Each side of a pallet stacker's chassis needs a floor for its equipment bay, with a swivel caster below. Take x outward from the centreline, y rearward from the truck's front, z up from the ground.

The bay is bounded by a web at x 224, the outer wall's inner face at x 442 and a bulkhead at y 478. The outer wall curves inward ahead of y 110. All three are steel and can be welded to.

The caster's 8 mm top plate meets the shelf at z 170, with M10 bolts at x 333 ± 52, y 215 ± 38. It pushes up with at most 4 kN. On the left a 60 kg battery stands flat on top, at x 232 to 400, y 121 to 468. On the right a hydraulic hose, 14 thick, comes down at x 335, y 440 and is already bending toward the web as it passes the shelf: at z 170 its middle is at x 324. Its end fitting is 26 across. 400 a year, both sides together.

This is a short bridge between web and outer wall, loaded in the middle by the caster. I use laser-cut S355 plate, 15 mm thick, welded at its edges.

Taken as simply supported over 218 mm and only 100 mm wide, it sees 4,000 × 218 / 4 = 218 N·m, or 58 MPa. The thickness also gives the caster bolts thread in the plate itself. An M10 × 20 bolt through the caster's 8 mm plate engages 12 mm and stays below the top face, so the battery stands flat with no nuts under it.

The front edge is at y 112, just behind the outer wall's curve, so the plate stays a plain rectangle.

A 50 mm hole passes the hose with its end fitted, and clears its bend by 6 mm. I cut it in every shelf: turned over, the same piece then serves the other side, where the hole lies harmlessly under the battery.

CAD program (CadQuery, mm):

```python
"""Shelf. A caster hangs under it; the battery stands on the left one.

z = 0 is the middle of the plate's thickness, 177.5 above the ground.
"""

import cadquery as cq

WIDTH = 900
SKIRT_T = 8
HALF = WIDTH / 2
BULK_Y = 478
WEB_X = 212
WEB_T = 12
WEB_OUT = WEB_X + WEB_T
SHELF_T = 15
SHELF_Y = 112
CASTER_AT = (333, 215)
CASTER_BOLTS = (2 * 52, 2 * 38)
HOSE_AT = (335, 440)

shelf = (
    cq.Workplane("XY")
    .box(HALF - SKIRT_T - WEB_OUT, BULK_Y - SHELF_Y, SHELF_T, centered=(False, False, True))
    .translate((WEB_OUT, SHELF_Y, 0))
)

caster_holes = (
    cq.Workplane("XY", origin=(*CASTER_AT, 0))
    .rarray(*CASTER_BOLTS, 2, 2)
    .circle(10 / 2)
    .extrude(SHELF_T, both=True)
)
hose_hole = cq.Workplane("XY").moveTo(*HOSE_AT).circle(50 / 2).extrude(SHELF_T, both=True)

result = shelf.cut(caster_holes).cut(hose_hole)
```
